Three of these gears carry the drive from a hub motor to a mower's wheel. Each turns on a 625 ball bearing, 16 mm outside and 5 mm wide, which must stay in the gear without any other part. Heights are from the bearing's lower face. The sun has 19 teeth and the ring 77, module 0.8, 20 degrees; the planet's axis is 19.2 mm from the sun's. Both mating gears have teeth from −1 to 6 mm at least. A fixed plate lies at −2.5 and a spinning flange at 6.5. Through the gear's middle come an 8.5 mm boss from below and an 8 mm pin head from above. Each mesh carries 34 N at peak, both ways round, at about 360 rpm. It is greased once for five seasons. 90,000 a year.

Between a sun of 19 and a ring of 77, the planet has (77 − 19) / 2 = 29 teeth. At 34 N a tooth sees about 34 / (7 × 0.8 × 0.355) = 17 MPa at its root, so nylon will do.

The gear is moulded over its bearing. That saves a press fit, and a 1 mm lip on each face locks the outer ring in. Unfilled PA6 is tough and eases the strain that shrinking round the steel leaves in the rim; the rim is 2.6 mm thick from bearing to tooth root.

The lips make the gear 7 mm wide, from −1 to 6: in mesh over its whole width, with 1.5 mm to the plate and 0.5 mm to the flange. They leave a 14 mm opening that clears boss and pin head. The teeth are thinned by 0.12 mm for backlash.

CAD program (CadQuery, mm):

```python
"""Planet. Moulded over its bearing, with a lip on each face of the outer ring; nylon is tough, and eases the strain that its shrinkage leaves in the rim. Origin on the gear's lower face, 1 mm below the bearing's."""

import math
import cadquery as cq

MODULE, PRESSURE_ANGLE = 0.8, 20
PLANET_TEETH = 29
PLANET_BEARING = (5, 8.5, 16, 5)
PLANET_W = 7
PLANET_LIP = 1
PLANET_BACKLASH = 0.24


def polar(radius, degrees):
    return radius * math.cos(math.radians(degrees)), radius * math.sin(math.radians(degrees))


def gear_outline(teeth, backlash=0.08, addendum=1, dedendum=1.25):
    """Involute spur teeth, with one tooth on +x."""
    pitch = MODULE * teeth / 2
    base, tip, root = pitch * math.cos(math.radians(PRESSURE_ANGLE)), pitch + addendum * MODULE, pitch - dedendum * MODULE
    involute = lambda r: math.sqrt((r / base) ** 2 - 1) - math.acos(base / r)
    half = lambda r: math.degrees((math.pi * MODULE - backlash) / (4 * pitch) + involute(pitch) - involute(max(r, base)))
    low = base if base > root + 0.1 else root
    middle = (low + tip) / 2
    outline = cq.Workplane("XY").moveTo(*polar(root, -half(root)))
    for k in range(teeth):
        at = 360 * k / teeth
        if k > 0:
            outline = outline.lineTo(*polar(root, at - half(root)))
        if low > root:
            outline = outline.lineTo(*polar(low, at - half(low)))
        outline = (
            outline
            .threePointArc(polar(middle, at - half(middle)), polar(tip, at - half(tip)))
            .lineTo(*polar(tip, at + half(tip)))
            .threePointArc(polar(middle, at + half(middle)), polar(low, at + half(low)))
        )
        if low > root:
            outline = outline.lineTo(*polar(root, at + half(root)))
    return outline.close()


bore = cq.Workplane("XY").circle(PLANET_BEARING[2] / 2 - PLANET_LIP).extrude(PLANET_W)
bearing = cq.Workplane("XY").workplane(offset=PLANET_LIP).circle(PLANET_BEARING[2] / 2).extrude(PLANET_BEARING[3])

planet = gear_outline(PLANET_TEETH, backlash=PLANET_BACKLASH).extrude(PLANET_W).cut(bore).cut(bearing)

result = planet
```
